- Holds three rollers that tie one corner of a robot's carriage to its rail. 120 a year.
- Datum: the rail's outer face (x outwards), its mid-height (z), the block's middle (y). The rail is 40 high and 21 thick.
- Rollers: 40 diameter, 20 wide, on 18 mm studs 36 long, 0.6 eccentric to set the play, with a 1.5 mm collar and a 9 mm nut. One runs above the rail, one below, one on its outer face with its middle at z = 10.
- The carriage's underside is at z = 77, with M8 screws at x = 13 and 45, y = ±14.
- A wiper is screwed to the +y end with M4 at x = 13, z = ±13.
- Loads: 1.5 kN up or down on a side roller, 2.1 kN outwards on the edge roller.
- Floor feet reach up to z = −84. Paint mist.

All three studs must stay true to each other, so the block is milled from solid C45 and blackened.

An upright plate 22 thick and 56 wide stands 1 mm off the rail. It carries the side rollers at z = ±40, where 40 mm rollers touch a 40 mm rail. The edge roller needs the same space as that plate, so it stands beside it at y = −53, away from the wiper. It hangs under a ledge 22 thick, and 5 mm remain between roller and plate, or about 1 mm at the rounded corner above.

The ledge is 40 mm wide against the outward 2.1 kN, and radii of 8.5 ease its corners.

A 15 mm flange at the top reaches 56 outwards and takes the four M8 screws. The plate ends at z = −63, 21 mm above the feet.

The model, in build123d:

```python
"""Right roller block.

x counts from the middle of the rail's beam and z from the floor: the brief's datum lies at x = 150, z = 160.
"""

import math
from functools import cache
from build123d import *

X, Y, Z = Vector(1, 0, 0), Vector(0, 1, 0), Vector(0, 0, 1)
DOWN = (Align.CENTER, Align.CENTER, Align.MAX)


def aim(point, way, x_dir=None):
    """A place at point whose z axis looks along way."""
    return Plane(point, x_dir or (Y if abs(way.X) > 0.5 else X), way).location


def spots(at, points, z=0):
    return [at * Pos(x, y, z) for x, y in points]


def corners(x, y):
    return [(x, y), (-x, y), (-x, -y), (x, -y)]


def flank(y, points):
    """Places at (x, z) on the block's end at y, looking outward."""
    return [aim((x, y, z), Y if y > 0 else -Y) for x, z in points]


PITCH = {3: 0.5, 4: 0.7, 5: 0.8, 6: 1, 8: 1.25, 10: 1.5, 12: 1.75, 20: 2.5}
TAP_DRILL = {3: 2.5, 4: 3.3, 5: 4.2, 6: 5, 8: 6.8, 10: 8.5, 12: 10.2, 20: 17.5}
DRILL_POINT = 140
BEAM_WIDTH = 250
BEAM_HEIGHT = 150
BEAM_CORNER = 15
BEAM_BOTTOM = 45
BEAM_TOP = BEAM_BOTTOM + BEAM_HEIGHT
RAIL_SEAT = (35, 4)
RAIL_WIDTH = 21
RAIL_HEIGHT = 40
RAIL_Z = BEAM_TOP - BEAM_CORNER - RAIL_HEIGHT / 2
RAIL_BACK = BEAM_WIDTH / 2 + RAIL_SEAT[1]
RAIL_FACE = RAIL_BACK + RAIL_WIDTH
EDGE_ROLLER_Z = RAIL_Z + 10
PLATE_THICK = 25
SEAT_Z = 262
UNDER_Z = SEAT_Z - PLATE_THICK
ROLLER_D = 40
ROLLER_WIDTH = 20
STUD_D = 18
STUD_COLLAR = 1.5
BLOCK_X = RAIL_FACE + 1
BLOCK_WIDTH = 56
BLOCK_THICK = 22
BLOCK_BOTTOM = 97
BLOCK_FLANGE, BLOCK_FLANGE_THICK = 56, 15
LEDGE_Z, LEDGE_REACH, LEDGE_LENGTH, LEDGE_ROOT, EDGE_ROLLER_Y = EDGE_ROLLER_Z + ROLLER_WIDTH / 2 + STUD_COLLAR, 40, 45, 8.5, -53
BLOCK_BOLTS = [(BLOCK_X + 28 + x, y) for x, y in corners(16, 14)]
STUDS = [aim((BLOCK_X, 0, RAIL_Z + s * (RAIL_HEIGHT + ROLLER_D) / 2), -X) for s in (1, -1)]
STUDS.append(aim((RAIL_FACE + ROLLER_D / 2, EDGE_ROLLER_Y, LEDGE_Z), -Z))
WIPER_HOLES = [(BLOCK_X + 12, RAIL_Z + z) for z in (-13, 13)]


def holes(places, d, depth):
    with Locations(*places):
        Cylinder(d / 2, depth, align=DOWN, mode=Mode.SUBTRACT)


def spun(points):
    """A solid of revolution about z through (radius, z)."""
    with BuildPart() as solid:
        with BuildSketch(Plane.XZ):
            with BuildLine():
                Polyline(*points, close=True)
            make_face()
        revolve(axis=Axis.Z)
    return solid.part


def sink(places, points):
    tool = spun(points)
    with Locations(*places):
        add(tool, mode=Mode.SUBTRACT)


def tapped(places, d, depth):
    """Blind threads, drilled three pitches deeper."""
    core, floor = TAP_DRILL[d] / 2, depth + 3 * PITCH[d]
    point = core / math.tan(math.radians(DRILL_POINT / 2))
    sink(places, [(0, 0), (d / 2, 0), (d / 2, -depth), (core, -depth), (core, -floor), (0, -floor - point)])


def block(x0, x1, y0, y1, z0, z1, mode=Mode.ADD):
    with Locations(((x0 + x1) / 2, (y0 + y1) / 2, (z0 + z1) / 2)):
        Box(abs(x1 - x0), abs(y1 - y0), abs(z1 - z0), mode=mode)


def along(sketch, x0, x1, mode=Mode.ADD):
    """Extrudes a (y, z) sketch from x0 to x1."""
    extrude(Plane.YZ.offset(x0) * sketch, x1 - x0, dir=X, mode=mode)


def figure(points):
    """A polygon through (x, y) or (x, y, corner radius)."""
    with BuildSketch() as sketch:
        with BuildLine():
            Polyline(*(p[:2] for p in points), close=True)
        make_face()
        for x, y, *radius in points:
            if any(radius):
                fillet(sketch.vertices().sort_by_distance((x, y, 0))[0], radius[0])
    return sketch.sketch


@cache
def make_right_roller_block():
    half = BLOCK_WIDTH / 2
    tip, top = -half - LEDGE_LENGTH, LEDGE_Z + BLOCK_THICK
    with BuildPart() as piece:
        along(figure([(-half, BLOCK_BOTTOM, 10), (half, BLOCK_BOTTOM, 10), (half, UNDER_Z), (-half, UNDER_Z), (-half, top, LEDGE_ROOT), (tip, top), (tip, LEDGE_Z), (-half, LEDGE_Z, LEDGE_ROOT)]), BLOCK_X, BLOCK_X + BLOCK_THICK)
        block(BLOCK_X, BLOCK_X + LEDGE_REACH, tip, -half + 6, LEDGE_Z, top)
        block(BLOCK_X, BLOCK_X + BLOCK_FLANGE, -half, half, UNDER_Z - BLOCK_FLANGE_THICK, UNDER_Z)
        holes(STUDS, STUD_D, BLOCK_THICK)
        tapped(spots(Pos(0, 0, UNDER_Z), BLOCK_BOLTS), 8, 16)
        tapped(flank(half, WIPER_HOLES), 4, 8)
    return piece.part


result = make_right_roller_block()
```
